In the machine's left column a control plate, 450 wide and 1,195 high, has to stand 30 mm off a mild steel upright. Plate and gear weigh about 16 kg. I need the carrier that holds it, one at each of two levels.

Take the middle of the upright's face as datum. The face is 100 wide. The plate's 4.5 mm fixing holes lie 180 to either side, level with the datum, and each carrier takes half the weight. The plate goes on and comes off from its front, and nobody can reach behind it. The load is still, the room damp. We need 40 a year.

The plate must stand 30 mm off, so a 30 mm square tube laid across the upright does it with no spacer. It is S235 like the upright, so it can be welded on and coated with the frame. It is sawn to 400 mm, which leaves 20 mm beyond each screw.

Each end carries about 40 N, 130 mm out from the upright's edge. With a section modulus near 1,800 mm³ that is 40 x 130 / 1,800, about 3 MPa, so the 2 mm wall is ample.

A 2 mm wall is too thin for a good M4 thread, and no nut can be held behind the plate. Each fixing point therefore has a 6 mm hole with a small countersink, in the front wall only, for a flush rivet nut. The plate then lies flat on the tube.

The model, in build123d:

```python
"""Gear bar, about the middle of the tube, which lies 15 mm in front of the upright's face. Z is up, and the plate lies on the -X side."""

from functools import cache
from build123d import *

TUBE_W = 30
LIGHT_WALL = 2
GEAR_Y = (-200, 250)
GEAR_SCREW_Y = (-180, 180)
RIVET_NUT = {4: (6, 10), 6: (9, 15)}
X = Vector(1, 0, 0)
Z = Vector(0, 0, 1)
CUT = Mode.SUBTRACT
STANDING = (Align.CENTER, Align.CENTER, Align.MIN)


def at(point, way=Z, x=None):
    """A place whose z points along way; if that is level, its y points up."""
    return Location(Plane(point, x_dir=x or (Z.cross(way) if abs(way.Z) < 0.5 else X), z_dir=way))


def pegs(points, way, d, length, mode=Mode.ADD):
    with Locations(*(at(p, way) for p in points)):
        Cylinder(d / 2, length, align=STANDING, mode=mode)


def holes(points, way, d, depth):
    pegs(points, way, d, depth, CUT)


def sinks(points, way, d, across):
    with Locations(*(at(p, way) for p in points)):
        Cone(across / 2, d / 2, (across - d) / 2, align=STANDING, mode=CUT)


def nut_seats(points, way, thread=4, wall=LIGHT_WALL):
    """Holes for flush rivet nuts in a tube's wall."""
    shank, _ = RIVET_NUT[thread]
    holes(points, way, shank, wall)
    sinks(points, way, shank, shank + 1)


def tube(plane, w, h, wall, length):
    """Rectangular tube about its middle, along the plane's normal."""
    with BuildSketch(plane.offset(-length / 2)) as section:
        RectangleRounded(w, h, 2 * wall)
        RectangleRounded(w - 2 * wall, h - 2 * wall, wall, mode=CUT)
    extrude(section.sketch, length)


@cache
def make_gear_bar():
    with BuildPart() as p:
        tube(Plane.XZ, TUBE_W, TUBE_W, LIGHT_WALL, -2 * GEAR_Y[0])
        nut_seats([(-TUBE_W / 2, y, 0) for y in GEAR_SCREW_Y], X)
    return p.part


result = make_gear_bar()
```
